Eight of these plates lie side by side at 152.4 mm pitch to make a welding table's work surface, 1,219 mm long; each must weigh under 25 kg, work either way up, reach 45 HRC and bear 1 kN anywhere between supports. Fixture tools need 15.875 mm holes (+0.05/-0) on a 50.8 mm grid that continues across the seams, through a thickness of 16 ±0.1 mm. Each plate rests on five bars, 22 mm wide and 254 mm apart about its middle, and is held at each bar by two bushings, 25.4 mm either side of the centreline, with 22 mm bodies and 24.5 mm flanges over a 90° taper, which must end below the work face. Yearly need: 8,000.

A width of 151 mm leaves a 1.4 mm seam, and three columns of 24 holes keep the grid unbroken from plate to plate. The rows straddle the support bars, so no tool hole is blocked. The finished plate weighs 20.8 kg.

I choose 42CrMo4 because it nitrides to 53 HRC with far less distortion than quenching. It is milled and bored first, then ground on both faces. The bores are drawn at 15.9 mm, mid-tolerance, since nitriding closes them slightly, and have 0.5 mm chamfers to lead tools in.

The ten bushing holes are 22.25 mm, countersunk to 26.5 mm on both faces so that the plate can be turned over. A 24.5 mm flange then seats with the top of its taper 1 mm below the face.

With 1 kN midway between bars, the section through three bores bends less than 0.05 mm. All outer edges are chamfered 0.8 mm.

The part in build123d (millimetres):

```python
"""Top plate."""

from build123d import *

IN = 25.4
GRID, BORE_CHAMFER = 2 * IN, 0.5
BORE = 15.9  # the middle of 0.625 +0.002/-0 in, since nitriding closes a bore slightly
COLUMNS = 3
ROWS = 24
PLATE_L = ROWS * GRID
PLATE_W, PLATE_T, PLATE_CHAMFER = 151, 16, 0.8
MOUNT_SINK = 26.5
MOUNT_D = 22.25  # countersunk below as well, so that a worn plate can be turned over
BEAMS, BEAM_PITCH = 5, 5 * GRID
HANGING = (Align.CENTER, Align.CENTER, Align.MAX)

with BuildPart() as plate:
    Box(PLATE_W, PLATE_L, PLATE_T, align=HANGING)
    chamfer(plate.edges().filter_by(Plane.XY), PLATE_CHAMFER)
    with BuildSketch() as outline:
        Rectangle(PLATE_W, PLATE_L)
        chamfer(outline.vertices(), PLATE_CHAMFER)
    extrude(amount=-PLATE_T, mode=Mode.INTERSECT)
    for d, mouth, pattern in ((BORE, BORE + 2 * BORE_CHAMFER, (GRID, GRID, COLUMNS, ROWS)),
                              (MOUNT_D, MOUNT_SINK, (GRID, BEAM_PITCH, 2, BEAMS))):
        with GridLocations(*pattern):
            Hole(d / 2)
        chamfer(plate.edges(Select.LAST).filter_by(GeomType.CIRCLE), (mouth - d) / 2)

result = plate.part
```
